We need a removable cover for the underside of a small indoor robot. Three motors lie in open channels, 82 mm wide, which run out from the robot's centre at 90, 210 and 330°. The cover keeps dust, mop water and stray cables away from them.

It lies against the body's flat underside; take that face and the centre as datum. The body has M4 threads at 162 mm out along each channel, 58 mm to either side, and three more at radius 68 mm, midway between the channels. Motor leads hang to within 3.7 mm above the face. Screw heads on the moving gear cases start at radius 184 mm, so stay clear of them. Nothing may hang more than 5 mm below the face.

It carries only its own weight and the odd knock. Mechanics will handle its edges. We build 100 a year.

A flat plate fits the small room on both sides: the leads leave 3.7 mm above, and the floor side allows 5 mm. I use 1.5 mm 5052 sheet, laser cut, with no bends or tooling.

The outline is a three-armed star. Each arm is 128 mm wide, so it overlaps the body by 23 mm on each side of the channel, enough to take the screws. It ends at radius 178 mm, which leaves 6 mm to the moving screw heads.

The inner corners have a 20 mm radius, which also puts more metal round the three inner holes. The outer corners have 8 mm. The nine holes are 5 mm for M4 screws, so they take up the casting's position errors. The outline is chamfered 0.3 mm on both faces for the hands that remove it.

CAD program (CadQuery, mm):

```python
"""Belly plate. Closes the three motor tunnels from below.

z points up from the plate's floor side, so the body's underside, the datum, is at z = 1.5.
"""

import math
import cadquery as cq

REAR = 90
EDGE_BREAK = 0.3  # chamfer on the outline, on both faces, where a hand meets it
MODULES = {"left": (210, 1), "rear": (REAR, -1), "right": (330, -1)}
BELLY_T = 1.5
BELLY_HALF = 64
BELLY_END = 178
BELLY_SCREW = (162, 58)
BELLY_INNER = 68
HOOD_HOLE = 5


def polar(radius, angle, t=0):
    c, s = math.cos(math.radians(angle)), math.sin(math.radians(angle))
    return radius * c - t * s, radius * s + t * c


BELLY_SCREWS = [p for bearing, _ in MODULES.values() for p in (polar(BELLY_SCREW[0], bearing, -BELLY_SCREW[1]), polar(BELLY_SCREW[0], bearing, BELLY_SCREW[1]), polar(BELLY_INNER, bearing + 60))]


def belly_plan():
    corner = BELLY_HALF / math.sin(math.radians(60))  # where the sides of two arms meet
    points = []
    for bearing, _ in MODULES.values():
        points += [polar(BELLY_END, bearing, BELLY_HALF), polar(BELLY_END, bearing, -BELLY_HALF), polar(corner, bearing - 60)]
    return cq.Workplane("XY").polyline(points).close()


def from_axis(edge):
    return math.hypot(edge.Center().x, edge.Center().y)


plate = belly_plan().extrude(BELLY_T)
plate = plate.edges("|Z").filter(lambda e: from_axis(e) < BELLY_END / 2).fillet(20)
plate = plate.edges("|Z").filter(lambda e: from_axis(e) > BELLY_END).fillet(8)
plate = plate.faces("|Z").edges().chamfer(EDGE_BREAK)
plate = (
    plate.faces(">Z")
    .workplane(origin=(0, 0, BELLY_T))
    .pushPoints(BELLY_SCREWS)
    .hole(HOOD_HOLE)
)

result = plate
```
